With its tray removed, a pool robot's cover has an open underside that leads straight to two impellers. This part closes it to fingers while the pump's whole flow passes.
- Opening: 122 x 310 mm, corners 15, in a flat face.
- Six 3.5 mm screws that join the cover's mouldings enter that face from below, at x ±69 and y 0, ±115 mm from its middle.
- No gap wider than 9 mm.
- Flow: 15.5 m³/h, with little loss.
- The filter's ribs come up to 2.9 mm from the face. With a blocked mesh they press on this part along six lines, 53.9 mm apart, about 108 N each; the cover has a beam above every line.
- Chlorinated water, 10 to 40 °C.
- 30,000 a year.

The filter leaves 2.9 mm, so this is a flat plate of 2.5 mm. It needs no bending strength of its own under the filter's ribs: the cover's beams lie right above them, and the plate is only squeezed in between.

The slots are 25 x 8 mm, a millimetre inside the finger limit. There are 112 of them, in four columns of 28, with bars of 2.5 and 3 mm. Together they open 22,100 mm² at their upper face, where they are narrowest. The cover's six beams, 2.4 mm thick, run across the width over open slots, the outer two partly over a bar, and cover (4 x 2.4 + 2 x 1.8) x 100 = 1,320 mm² of that, so 4.3 l/s passes the other 20,780 mm² at 0.21 m/s and the loss is negligible.

At 150 x 324 mm the plate overlaps the opening by 14 mm along the sides and 7 mm at the ends. The side margin reaches the cover's six screws, so they hold the grid too, through 4.5 mm holes that forgive some shrinkage. Polypropylene suits the water, and a flat two-plate injection mould makes it. With straight walls, 112 slots would grip their cores, so slots, holes and rim have 1° of draft. All of them narrow toward the cover: the cores stand on the mould's ejector half and the other half forms the rim, so the plate shrinks onto the cores and stays there until it is pushed off. Over 2.5 mm a slot narrows by 2 x 2.5 x tan 1° = 0.09 mm, from 8 to 7.91 mm, and a screw hole from 4.5 to 4.41 mm, still loose on its 3.5 mm screw.

The model, in CadQuery:

```python
"""Guard grid."""

import cadquery as cq

CLEAR_D = 3.9
DOME_SCREWS = [(x, y) for x in (-69, 69) for y in (-115, 0, 115)]
GRID_T, GRID_DRAFT = 2.5, 1
GRID_W, GRID_L, GRID_SLOT, GRID_CELLS = 150, 324, (25, 8), (4, 28)

(w, l), (nx, ny) = GRID_SLOT, GRID_CELLS
outline = cq.Sketch().rect(GRID_W, GRID_L).vertices().fillet(18)
grid = cq.Workplane("XY").placeSketch(outline).extrude(GRID_T, taper=GRID_DRAFT)

# slots and holes narrow upward, toward the cover, as the rim does
slots = (
    cq.Workplane("XY")
    .rarray(w + 3, l + 2.5, nx, ny)
    .rect(w, l)
    .extrude(GRID_T, taper=GRID_DRAFT)
)
holes = (
    cq.Workplane("XY")
    .pushPoints(DOME_SCREWS)
    .circle(CLEAR_D / 2 + 0.3)
    .extrude(GRID_T, taper=GRID_DRAFT)
)

result = grid.cut(slots).cut(holes)
```
